The lower hinge of a freezer door sits on a steel arm in front of the cabinet. This part joins that arm to the cabinet's front.

Datum: the middle of three screws; x toward the cabinet's outer side, z up.

- Cabinet: M6 threads at x = -35, 0 and 35. Its flat front ends at z = -14; below that nothing backs the part.
- Arm: 5 mm steel, horizontal, x from -25 to 48, top face at z = -19.5. It must be joined along its rear edge, 5 mm off the cabinet's front.
- Hinge pin: x = 31, 52 mm ahead of the cabinet.
- Load: about 200 N of door weight on the pin (estimate), and 100 N x 0.654 m = 65 N·m about the vertical when the open door is shoved against its stop.
- Room: door seal from z = 9 up; castor brake passing from z = -46.7 down; shut door 14 mm off the cabinet, and its rear corner 9.7 mm off as it swings past the outer screw, screw heads included.
- The same part for left and right.
- Wet-mopped surroundings. 3,000 a year.

The arm sits lower than the cabinet's edge, so this plate hangs down from its screws and is twisted whenever the door hits its stop. That load sets thickness and steel.

Across the screw holes 75 mm of width remains. With 5 mm plate, 65 N·m gives 3 x 65,000 / (75 x 5²) = 104 MPa of shear. S355 yields in shear at about 205 MPa. S235 would yield at about 136 MPa, which leaves little for the door's weight on top.

The plate is 95 x 53 mm. Its top stays 1 mm under the door seal and its bottom 1.7 mm above the brake's limit. It reaches 20.5 mm below the arm, so the arm can be welded from above and below. With M6 button heads it stands 8.3 mm off the cabinet, inside the 14 mm and 1.4 mm clear of the opening door's corner.

It is laser-cut flat, with 6.6 mm screw holes, a fourth hole of that size near the inner edge, and 3 mm corner radii. Turned round, it fits the other side. Zinc plating follows welding.

The model, in build123d:

```python
"""Bracket plate, as it sits on the right: x from the cabinet's middle, z from the floor, y from the middle of the plate's thickness.

The brief's datum, the middle screw, is at x = 657, z = 158.
"""

from build123d import *

FACE = 80
BRACKET_T = 5
BRACKET_LOW = 113
BRACKET_IN = 610
BRACKET_OUT = 705
HINGE_X = 657
HINGE_Z = 158
HINGE_PITCH = 35
SUB = Mode.SUBTRACT
ALONG = {"X": (0, 90, 0), "Y": (-90, 0, 0), "Z": (0, 0, 0)}


def block(xs, ys, zs, mode=Mode.ADD):
    with Locations((sum(xs) / 2, sum(ys) / 2, sum(zs) / 2)):
        Box(*[abs(b - a) for a, b in (xs, ys, zs)], mode=mode)


def about(middle, size):
    return middle - size / 2, middle + size / 2


def holes(d, places, axis="Z", length=20):
    with Locations(*places):
        Cylinder(d / 2, length, rotation=ALONG[axis], mode=SUB)


HINGE_ROW = (-HINGE_PITCH, 0, HINGE_PITCH)
LOW_SCREWS = [(HINGE_X + k, FACE, HINGE_Z) for k in HINGE_ROW]

with BuildPart() as part:
    block((BRACKET_IN, BRACKET_OUT), about(0, BRACKET_T), (BRACKET_LOW, HINGE_Z + 8))
    fillet(part.edges().filter_by(Axis.Y), 3)
    holes(6.6, [(x, 0, z) for x, _, z in LOW_SCREWS] + [(BRACKET_IN + 9, 0, 132)], "Y")

result = part.part
```
